The thigh of a walking robot is a box round the knee servo. This is its rear wall, and the hip roll servo drives it. The datum is the hip roll axis.

- Servo horn on the axis: 20 mm disc, four M3 threads on a 14 mm circle, and a centre screw that must stay reachable. It stalls at 2.9 N m.
- Two knee brackets have M3 screws 12.25 and 22.25 mm inward, at 47.25 and 96.25 mm below the axis.
- The shin's plates pass 33 mm inward and 14 mm outward.
- When the leg swings back, pelvis parts pass close: down to 33 mm below the axis, stay within 12 mm inward.
- Room above the axis: 15 mm. Below: 105.
- Three flat leads, 3.6 mm wide, run up the rear face, with 18 mm couplings in them. They must be held above and below these.
- Two a year, for left and right.

The wall is loaded in its own plane, where even thin sheet is stiff, so it is 2 mm phenolic laminate, routed. Turned over, the same plate serves the other leg.

The pelvis decides the outline. The plate is 21 mm wide at the hip and steps out to 40 mm from 36 mm below the axis, to reach the knee brackets. At stall the neck bends with 2.9 N m. Across two horn holes its section modulus is about 117 mm³, which makes 25 MPa, and the laminate bears that well.

The four horn holes are 3.1 mm, so their screws also locate the leg on the horn. Each takes about 104 N at stall, 17 MPa on the hole's wall. A 5 mm hole lets a driver reach the centre screw. The bracket holes are 3.4 mm, for easy assembly.

Two pairs of 3 mm holes take cable ties. They are 36 mm apart, so the couplings lie between them.

The part in build123d (millimetres):

```python
"""Thigh rear."""

import math
from build123d import *

PLATE = 2
HEAVY_STRIP = 2
M3_CLEAR = 3.4
M3_FIT = 3.1  # the horn screws locate the plate
PAIR = 10  # between the two screws of a bracket's flange
CORNER, INSIDE_CORNER = 1, 2  # the router's cutter leaves inside corners round
SERVO_L = 40.5
SERVO_NOSE = 10  # output to the near end
SERVO_MID = SERVO_L / 2 - SERVO_NOSE
LUG_Z = 28
LUG_PITCH = 49
LUG_X = (SERVO_MID - LUG_PITCH / 2, SERVO_MID + LUG_PITCH / 2)
SPLINE_TOP = 43
HORN_Z = SPLINE_TOP + 2
HORN_CIRCLE = 14
HORN_SQUARE = HORN_CIRCLE / math.sqrt(2)
HORN_HOLES = [(x * HORN_SQUARE / 2, y * HORN_SQUARE / 2) for x in (-1, 1) for y in (-1, 1)]
HORN_EYE = 5  # a driver reaches the horn's centre screw
PIVOT_GAP = 0.5
FORK = HORN_Z + HEAVY_STRIP + PIVOT_GAP  # inside width of thigh and shin
SERVO_BACK = HORN_Z - FORK / 2  # from a fork's middle to the servo's bottom
KNEE_IN = 9.5
THIGH = 82
THIGH_TOP = 13
THIGH_OUTER = 11
THIGH_NECK = 10
THIGH_INNER = 29
THIGH_ROUND = (5, 8)  # the top's inner and outer corner
REAR_STEP = (36, 41)  # the rear plate's shoulder passes under the pelvis when the leg is turned out and swung back
KNEE_STRIP = 10
KNEE_HOLE_EDGE = 4
KNEE_SCREW = 9.5
KNEE_WEB = LUG_Z - SERVO_BACK - KNEE_IN  # the brackets' outer face, from the roll axis
THIGH_END = THIGH - LUG_X[0] + KNEE_STRIP - KNEE_HOLE_EDGE
THIGH_HOLES = [(KNEE_WEB - KNEE_SCREW - k * PAIR, x - THIGH) for x in LUG_X for k in (0, 1)]
CORE = 1.2
LEAD_W = 3 * CORE
TIE_T = 1.1
TIE_HOLE = 3
THIGH_TIE_X = -4
THIGH_TIE_Z = (-89, -53)


def thigh_outline(step):
    """x outward and y up from the hip roll axis; the neck clears the pelvis."""
    with BuildSketch() as outline:
        Polygon((THIGH_OUTER, THIGH_TOP), (-THIGH_NECK, THIGH_TOP), (-THIGH_NECK, -step[0]), (-THIGH_INNER, -step[1]), (-THIGH_INNER, -THIGH_END), (THIGH_OUTER, -THIGH_END), align=None)
        fillet(outline.vertices().sort_by(Axis.Y)[2:4], INSIDE_CORNER)
        for corner, radius in zip((0, -1), THIGH_ROUND):
            fillet(outline.vertices().group_by(Axis.Y)[-1].sort_by(Axis.X)[corner], radius)
        fillet(outline.vertices().group_by(Axis.Y)[0], CORNER)
        with Locations(*THIGH_HOLES):
            Circle(M3_CLEAR / 2, mode=Mode.SUBTRACT)
    return outline.sketch


with BuildPart() as plate:
    extrude(thigh_outline(REAR_STEP), PLATE)
    Hole(HORN_EYE / 2)
    with Locations(*HORN_HOLES):
        Hole(M3_FIT / 2)
    with Locations(*[(THIGH_TIE_X, z) for z in THIGH_TIE_Z]), GridLocations(2 * LEAD_W + TIE_T, 0, 2, 1):
        Hole(TIE_HOLE / 2)

result = plate.part
```
